The upper half of a roller steady swings on one bolt, and I'd like you to design it. Use the face where the two castings meet as zero.

In front of it is the fixed lug, 36 mm thick, reamed 17 mm. Behind it is the moving eye, also 36 mm thick, reamed 25 mm. A 3 mm washer and a standard M16 nut, 14.8 mm high, go on in front of the lug. The nut must be fully tight and stay so, while the eye still turns freely with little shake, since the roller's setting depends on it.

In use the eye loads the bolt across its axis with 1,600 N, and at some roller settings tilts it with up to 180 N m. Movement is slow, a few dozen times a day, oiled by can, with coolant about. 200 a year.

A tight nut and a free eye call for a shoulder. The bolt is 24.96 mm thick through the eye and 16.98 mm through the lug, and the step is drawn against the lug's face. The thick part is 36.3 mm long, so the eye keeps 0.3 mm of end play however hard the nut is turned.

At 100 N m the M16 thread pulls with 31 kN. The step, 24.4 mm across, bears on 239 mm² of iron at 130 MPa, and would tip only at 31 x 12.2 = 380 N m. The thread's relief, 13 mm across, sees about 235 MPa, so the bolt is 42CrMo4.

Turning leaves a radius in the step's inner corner. With only 0.01 mm of room around the 17 mm seat, that radius would ride on the edge of the lug's hole and hold the step off the lug's face. So the seat has a groove at its root, 2 mm wide and 0.5 mm deep. The radius of a 0.4 mm tool nose stays inside it, the step seats flat on its full 239 mm², and the lug's hole needs only its burr taken off. The groove is 16 mm across and sees about 155 MPa from the thread's pull, less than the thread's relief. The eye also bends the bolt here, with up to 180 N m of tilt and 1.6 x 18 = 29 N m from the load across it. The step shares that, but even if the groove took it all, it would see 155 + 520 = 675 MPa, and 42CrMo4 of this size, hardened and tempered, yields at about 750.

Both seats and the thread are turned in one chucking, because any error between the seats would tilt the eye. The 17 mm seat stops at 31 mm, inside the lug, and the thread runs on to 58, a little past the nut. The head is a 32 mm hexagon, 10 high, which also keeps the eye from sliding off.

The part in build123d (millimetres):

```python
"""Hinge bolt."""

from build123d import *

PAD_FACE = 36
EYE_BORE, LUG_BORE = 25, 17  # the bolt's shoulder bears on the ring between them
HEX_H = 10
UNDERCUT = 2  # keeps the corner's radius off the edge of the lug's hole
HINGE_HEAD_D, HINGE_AF, HINGE_PLAY, HINGE_THREAD, HINGE_THREAD_FROM, HINGE_TIP = 38, 32, 0.3, 16, 31, 58
PITCH = {6: 1, 12: 1.5, 16: 2, 20: 2.5}
DOWN = (Align.CENTER, Align.CENTER, Align.MAX)


def revolved(profile):
    """A solid of revolution about z from (diameter, z) corners."""
    with BuildPart() as body:
        with BuildSketch(Plane.XZ):
            Polygon((0, profile[0][1]), *[(d / 2, z) for d, z in profile], (0, profile[-1][1]), align=None)
        revolve(axis=Axis.Z)
    return body.part


def relief_d(thread):
    return thread - 1.5 * PITCH[thread]


def threaded_end(thread, shoulder, tip):
    """Corners of a thread, from its chamfered tip to the relief at its shoulder."""
    step = PITCH[thread] if tip > shoulder else -PITCH[thread]
    return [(relief_d(thread), tip), (thread, tip - 0.75 * step), (thread, shoulder + 2 * step), (relief_d(thread), shoulder + 2 * step), (relief_d(thread), shoulder)]


CENTRE_D = 5  # lathe centres, 90 degrees
HINGE_HEAD_Z = -PAD_FACE - HINGE_PLAY
LUG_SEAT_D, EYE_SEAT_D = LUG_BORE - 0.02, EYE_BORE - 0.04
HINGE_BOLT = [*threaded_end(HINGE_THREAD, HINGE_THREAD_FROM, HINGE_TIP), (LUG_SEAT_D - 1, HINGE_THREAD_FROM), (LUG_SEAT_D, HINGE_THREAD_FROM - 1), (LUG_SEAT_D, UNDERCUT), (LUG_SEAT_D - 1, UNDERCUT), (LUG_SEAT_D - 1, 0),
              (EYE_SEAT_D - 0.6, 0), (EYE_SEAT_D, -0.3), (EYE_SEAT_D, HINGE_HEAD_Z),
              (HINGE_HEAD_D, HINGE_HEAD_Z), (HINGE_HEAD_D, HINGE_HEAD_Z - HEX_H + 1.5), (HINGE_AF, HINGE_HEAD_Z - HEX_H)]

with BuildPart() as bolt:
    add(revolved(HINGE_BOLT))
    with BuildSketch():
        RegularPolygon(HINGE_AF / 2, 6, major_radius=False)
    extrude(amount=HINGE_TIP, both=True, mode=Mode.INTERSECT)
    with Locations((0, 0, HINGE_TIP)):
        Cone(0, CENTRE_D / 2, CENTRE_D / 2, align=DOWN, mode=Mode.SUBTRACT)

result = bolt.part
```
